- Job: closes the open top of a receiver box on a drone's roof, in sun and rain.
- The box is 123 × 76 mm outside with 6 mm corner radii and 2 mm walls.
- Screws: four thread-forming 2.9 × 9.5, on 112 × 65 mm about the centre. They enter round corner bosses 8 mm across, level with the box's rim, with pilots 10 mm deep.
- A satellite antenna looks up through the lid from 13 mm below the rim.
- The lid must find its place by itself, so a crew can refit it on site.
- 60 a year.

The antenna looks through this part, which rules out metal. PA12 passes the signal and suits powder printing at this number.

The lid is a plain 2 mm plate with the box's own outline, and its top edge is chamfered by 1 mm. With 2 mm under its head, a 9.5 mm screw reaches 7.5 mm into the boss and doesn't bottom in the 10 mm pilot. The 3.4 mm holes leave 0.25 mm of play round the screws, so the lid has to lie nearly in place before they go in.

Four ribs underneath see to that. They are 2 mm wide and 2 deep, and stand 0.3 mm inside the box's walls, close enough to centre the lid and loose enough for printed parts. The lid can still lie 0.3 mm off each way, or 0.42 mm cornerwise, and the screws' tapered tips then draw it over by the last 0.17 mm or so. The ribs are 102 mm long at the sides and 55 at the ends, and so stop 1 mm short of the corner bosses.

The lid lies flush with the box's walls, and on a dry rim water would creep in along the joint and down through the play round the screws. So each time the lid goes on, the rim gets an unbroken 2 mm bead of neutral-cure silicone, and each boss a ring of it round the pilot. A crew that refits the lid slits the joint with a thin blade, peels off the old bead first, and keeps the drone out of the rain for a day while the new one cures.

The model, in CadQuery:

```python
"""Radio lid."""

import cadquery as cq

CLEAR = {2.5: 2.9, 3: 3.4}  # clearance holes
RADIO_BOX = (123, 76, 27)
LID_T = 2
LID_SCREWS = (112, 65)


# Bedded in neutral-cure silicone on the rim and round each screw's pilot; it isn't drawn
lid = (
    cq.Workplane("XY")
    .box(*RADIO_BOX[:2], LID_T, centered=(True, True, False))
    .edges("|Z")
    .fillet(6)
    .faces(">Z")
    .edges()
    .chamfer(1)
)

# ribs that locate it in the housing
long_ribs = (
    cq.Workplane("XY")
    .rarray(1, RADIO_BOX[1] - 2 * LID_T - 2.6, 1, 2)
    .rect(LID_SCREWS[0] - 10, 2)
    .extrude(-2)
)
short_ribs = (
    cq.Workplane("XY")
    .rarray(RADIO_BOX[0] - 2 * LID_T - 2.6, 1, 2, 1)
    .rect(2, LID_SCREWS[1] - 10)
    .extrude(-2)
)
lid = lid.union(long_ribs).union(short_ribs)

lid = (
    lid.faces(">Z")
    .workplane(origin=(0, 0, 0))
    .rarray(*LID_SCREWS, 2, 2)
    .hole(CLEAR[3])
)

result = lid
```
